- Two of these hold an upright camera mast on the front cross beam of a small robot car built from studless blocks.
- Datum: a grid point, X rearward, Y up, in the foot's middle plane.
- Cross beam below: top face at Y = -4.1 mm, with an upright hole at X = 16.
- Mast frame ahead: rear face at X = -4.1, with level holes at Y = 0 and Y = 16.
- Customers may add a second cross beam at the same height, with its hole at X = 0.
- All holes: 4.9 mm through 7.8 mm, with a counterbore of 6.1 x 0.8 at both ends.
- Load: mast and camera weigh about 25 g. A hard stop at 1 g acts 40 mm above the beam: 10 N mm, half on each foot.
- It must go on and off by hand, many times.
- Yearly need: 6,000.

The holes to be met lie in two directions at right angles, so the foot is an L with arms 16 mm long between centres and 7.8 mm thick. Loose pins would be four more things to lose. I mould four pins on instead: two forward into the mast and two down, of which the front one waits for a customer's beam.

Each pin is 4.8 mm with a 3 mm bore and a slit 1.6 mm wide. It springs shut as its 5.25 mm lips pass the hole, then catches in the far counterbore. That repeated flexing calls for acetal. Four ribs at 4.96 mm take out the play, which matters more here than strength.

Two slides, one along each pair of pins, core their bores and the cross holes between them. Three more holes through the side keep the foot usable as a block. Pockets between the holes keep the walls thin.

The part in CadQuery (millimetres):

```python
"""Mast foot. A right-angled connector with two pins down and two forward."""

import math
import cadquery as cq

PITCH = 8
DRAFT = 0.6
BEAM_T = 7.8
HOLE_D, SINK_D, SINK_H = 4.9, 6.1, 0.8
PIN_D, PIN_BORE, PIN_L = 4.8, 3, 7.85
COLLAR_D, COLLAR_H = 5.9, 0.8
LIP_D, LIP_W, SLIT_W, SLIT_L = 5.25, 2.4, 1.6, 6
LIP = [(PIN_D / 2, -0.8), (LIP_D / 2, -0.6), (LIP_D / 2, -0.45), (PIN_D / 2 - 0.04, 0)]  # from the tip: a ramp of 30 degrees in and a steeper one out; about 10 N on, 15 N off
RIB_D, RIB_R = 4.96, 0.4  # four friction ribs, 0.06 tight in a hole, so that a pin has no play either way


def polar(radius, angle):
    return radius * math.cos(math.radians(angle)), radius * math.sin(math.radians(angle))


def lean(height):
    """What a drafted wall gives way over that height."""
    return height * math.tan(math.radians(DRAFT))


def turned(points):
    """A profile of (radius, height) points, revolved about z."""
    return cq.Workplane("XZ").polyline(points).close().revolve(360, (0, 0, 0), (0, 1, 0))


def hole_core(start, widens):
    """A bore from that height up to its counterbore."""
    seat, sink = BEAM_T / 2 - SINK_H, SINK_H + 0.5
    return turned([(0, start), (HOLE_D / 2, start), (HOLE_D / 2 + widens, seat), (SINK_D / 2, seat), (SINK_D / 2 + lean(sink), seat + sink), (0, seat + sink)])


def pin_hole():
    """The room of a pin hole along z, with its two counterbores."""
    core = hole_core(0, lean(BEAM_T / 2 - SINK_H))
    return core.union(core.mirror("XY"))


def across(at, angle):
    """The plane through an arm at that place, facing that angle."""
    return cq.Plane(origin=(*at, 0), xDir=(0, 0, -1), normal=(*polar(1, angle), 0))


def placed(body, plane):
    return cq.Workplane(obj=body.val().moved(cq.Location(plane)))


def edge_hole(at, angle):
    """The bore and the outer counterbore of the cross hole through an arm, between its two pins. The bore is straight, so that it holds a pin alike from either side."""
    return placed(hole_core(-BEAM_T / 2, 0), across(at, angle))


def barb(outline, wide):
    """Two teeth on +x and -x: a strip of that width from a ring of that outline."""
    ring = turned([(0, outline[0][1]), *outline, (0, outline[-1][1])])
    return ring.intersect(cq.Workplane("XY").box(PITCH, wide, 4 * PITCH))


def pin_end(start):
    """One end of a friction pin, from the middle of its collar along z, with ribs, slit and lips; the bore is left to the caller."""
    end = turned([(0, start), (COLLAR_D / 2, start), (COLLAR_D / 2, COLLAR_H), (PIN_D / 2, COLLAR_H), (PIN_D / 2, PIN_L - 0.35), (PIN_D / 2 - 0.2, PIN_L), (0, PIN_L)])
    ribs = (
        cq.Workplane("XY", origin=(0, 0, COLLAR_H))
        .polarArray(RIB_D / 2 - RIB_R, 45, 360, 4, rotate=False)
        .circle(RIB_R)
        .extrude(PIN_L - COLLAR_H - 1)
    )
    slit = cq.Workplane("XY", origin=(0, 0, PIN_L - SLIT_L)).box(SLIT_W, PITCH, SLIT_L, centered=(True, True, False))
    return end.union(ribs).union(barb(LIP, LIP_W).translate((0, 0, PIN_L))).cut(slit)


FOOT_HOLES = [(2 * PITCH, 0), (0, 0), (0, 2 * PITCH)]
FOOT_BORES = [((PITCH, 0), 270), ((0, PITCH), 180)]
FOOT_PINS = [cq.Plane(origin=(at[0] + way[0] * PITCH / 2, at[1] + way[1] * PITCH / 2, 0), xDir=(way[1], way[0], 0), normal=way)
             for ats, way in ((FOOT_HOLES[:2], (0, -1, 0)), (FOOT_HOLES[1:], (-1, 0, 0))) for at in ats]

half, reach = BEAM_T / 2, 2 * PITCH
foot = (
    cq.Workplane("XY")
    .moveTo(0, -half)
    .lineTo(reach, -half)
    .threePointArc((reach + half, 0), (reach, half))
    .lineTo(half, half)
    .lineTo(half, reach)
    .threePointArc((0, reach + half), (-half, reach))
    .lineTo(-half, 0)
    .threePointArc(polar(half, 225), (0, -half))
    .close()
    .extrude(half, taper=DRAFT)
)

posts = cq.Workplane("XY").pushPoints(FOOT_HOLES).circle(half).extrude(BEAM_T)
for at, angle in FOOT_BORES:
    pocket = (
        cq.Workplane(cq.Plane(origin=(*at, 0.9), xDir=(*polar(1, angle), 0), normal=(0, 0, 1)))
        .rect(BEAM_T - 2, 12)
        .extrude(half)
    )
    sleeve = cq.Workplane(across(at, angle)).circle(HOLE_D / 2 + 0.9).extrude(half, both=True)
    foot = foot.cut(pocket.cut(posts).cut(sleeve))
foot = foot.mirror("XY", union=True)

pin = pin_end(-1.4).cut(cq.Workplane("XY", origin=(0, 0, 0.2)).circle(PIN_BORE / 2).extrude(PITCH))
for plane in FOOT_PINS:
    foot = foot.union(placed(pin, plane))
for at in FOOT_HOLES:
    foot = foot.cut(pin_hole().translate((*at, 0)))
for at, angle in FOOT_BORES:
    foot = foot.cut(edge_hole(at, angle))

result = foot
```
